The leads of a load cell, with a signal of only 20 mV, and of two limit switches meet on the flat side of a press head and leave as one cable. The meeting point needs a cover, 24 a year. From its centre on the head's side: two M3 threads lie 14 mm to the left and right, an 18 x 14 x 5 mm terminal block sits in the middle, and the cell's lead comes out of a 5.5 mm hole 14 mm above. The outgoing cable has an M12 gland with an 8 mm thread; the switch leads need a grommet in an 8 mm hole. Both should point down. A belt housing overhangs 41 mm above the centre, and a second head can come within 60 mm of this side.

A cup that opens toward the head needs no lid: the head itself closes it, and two long M3 screws through the cup hold it. Aluminium shields the weak signal, and at 24 a year milling from solid beats any mould.

Outside it measures 48 x 44 x 30 mm. The room inside is 40 x 32 mm and 26 mm deep, and its middle lies 2 mm above the box's. It therefore reaches 18 mm up and uncovers the whole of the cell's lead hole, whose edge is at 16.8 mm.

The same shift makes the lower wall 8 mm thick, just enough for the gland's thread, while the others stay at 4 mm. Gland and grommet sit side by side in that lower wall, at different distances from the head, so that their flanges clear each other by almost 3 mm. The cable holes are drilled in a jig.

The part in build123d (millimetres):

```python
"""Junction box. The origin is its centre on the head's side; y points up and z away from the head, so FRONT is down."""

from build123d import *

JUNCTION_W = 48
JUNCTION_H = 44
JUNCTION_T = 30
JUNCTION_SCREWS = 28
JUNCTION_ROOM, JUNCTION_WALL, JUNCTION_GLAND, GROMMET_AT, GROMMET_D = (40, 32), 4, (4, 15), (-10, 6), 8
CLEAR = {3: 3.4, 4: 4.5, 5: 5.5, 6: 6.6, 8: 9, 10: 11, 12: 13.5}
HIGH = (Align.CENTER, Align.CENTER, Align.MAX)
UP = (0, 0, 1)
FRONT = (0, -1, 0)
SIDES = (-1, 1)


def spot(x, y, z, way=UP):
    """A place whose z axis points along way: out of a hole, or toward a screw's head."""
    return Plane((x, y, z), x_dir=(0, way[0], 0) if way[0] else (-way[1] or 1, 0, 0), z_dir=way).location


def on(points, z=0, way=UP):
    return [spot(x, y, z, way) for x, y in points]


def pair(w, h=0, x=0, y=0):
    return [(x + s * w / 2, y + s * h / 2) for s in SIDES]


def drilled(d, depth, places):
    with Locations(*places):
        Cylinder(d / 2, depth, align=HIGH, mode=Mode.SUBTRACT)


with BuildPart() as box:
    with BuildSketch():
        RectangleRounded(JUNCTION_W, JUNCTION_H, 2)
    extrude(amount=JUNCTION_T)
    with BuildSketch(Pos(0, 2)):
        RectangleRounded(*JUNCTION_ROOM, 6)
    extrude(amount=JUNCTION_T - JUNCTION_WALL, mode=Mode.SUBTRACT)
    drilled(CLEAR[3], JUNCTION_WALL, on(pair(JUNCTION_SCREWS), JUNCTION_T))
    for d, (x, z) in ((12, JUNCTION_GLAND), (GROMMET_D, GROMMET_AT)):
        drilled(d, 2 * JUNCTION_WALL, [spot(x, -JUNCTION_H / 2, z, FRONT)])

result = box.part
```
